Each jaw of a centric gripper is tied to a central ring by one of these, 900 a year. Its play shows up as centring error.

- Ring end: a hardened pin, 4.01 mm, on a radius of 18 mm about the gripper's axis.
- Jaw end: a hardened pin, 4.01 mm, that moves along a straight line through that axis, from a radius of 38 mm (open) to 18 mm (shut).
- The ring must never reach a dead point.
- Height: the ring's top face lies 3.5 mm below the jaw's underside.
- A bush of 27.97 mm diameter stands on the axis at the same height.
- Force along the line of the pins: up to 870 N, when a jaw is blocked near the shut end.

A pin distance of 20 mm would lie dead straight with its crank at the open end, since 18 + 20 = 38. I take 24 mm, which leaves the crank 29° short of that line.

With the jaws shut, the line between the pins passes 13.4 mm from the axis, but the bush has a radius of 14. A straight link would hit it, so this one is bowed and clears the bush by about 0.35 mm.

The bow costs bending. The middle is 5 mm wide and 3 mm thick and lies 3.4 mm off the line, so 870 N gives about 240 MPa of bending and 58 of direct stress. O1 hardened to 56 HRC carries that easily.

The blank is laser cut, then drilled under size, hardened and ground to 3 mm. Last, the eyes are honed to 4.02 mm, for 0.01 mm of play: a drill can't hold that, and hardening would shift it.

The part in build123d (millimetres):

```python
"""Link."""

from math import sqrt
from build123d import *

LEAD_IN = 0.3
LINK_L = 24
PIN_D = 4
PIVOT_D, EYE_PLAY = PIN_D + 0.01, 0.01  # link pins and jaw pins are 4 m6
LINK_T, EYE_R, EYE_D, LINK_BACK_R, LINK_BELLY_R = 3, 3.5, PIVOT_D + EYE_PLAY, 35, 15


def link_outline():
    """Two eyes joined by two tangent arcs; the belly clears the ring's bush when the jaws are shut."""
    half = LINK_L / 2
    back = Vector(-half, sqrt((LINK_BACK_R - EYE_R) ** 2 - half**2)).normalized() * EYE_R
    belly = Vector(half, -sqrt((LINK_BELLY_R + EYE_R) ** 2 - half**2)).normalized() * EYE_R
    far_back, far_belly = (LINK_L - back.X, back.Y), (LINK_L - belly.X, belly.Y)
    with BuildSketch() as outline:
        with BuildLine():
            ThreePointArc(back, (-EYE_R, 0), belly)
            RadiusArc(belly, far_belly, LINK_BELLY_R)
            ThreePointArc(far_belly, (LINK_L + EYE_R, 0), far_back)
            RadiusArc(far_back, back, -LINK_BACK_R)
        make_face()
    return outline.sketch


with BuildPart() as link:
    extrude(link_outline(), amount=LINK_T)
    with Locations((0, 0), (LINK_L, 0)):
        Hole(EYE_D / 2)
    chamfer(link.edges(Select.LAST).filter_by(GeomType.CIRCLE), LEAD_IN)

result = link.part
```
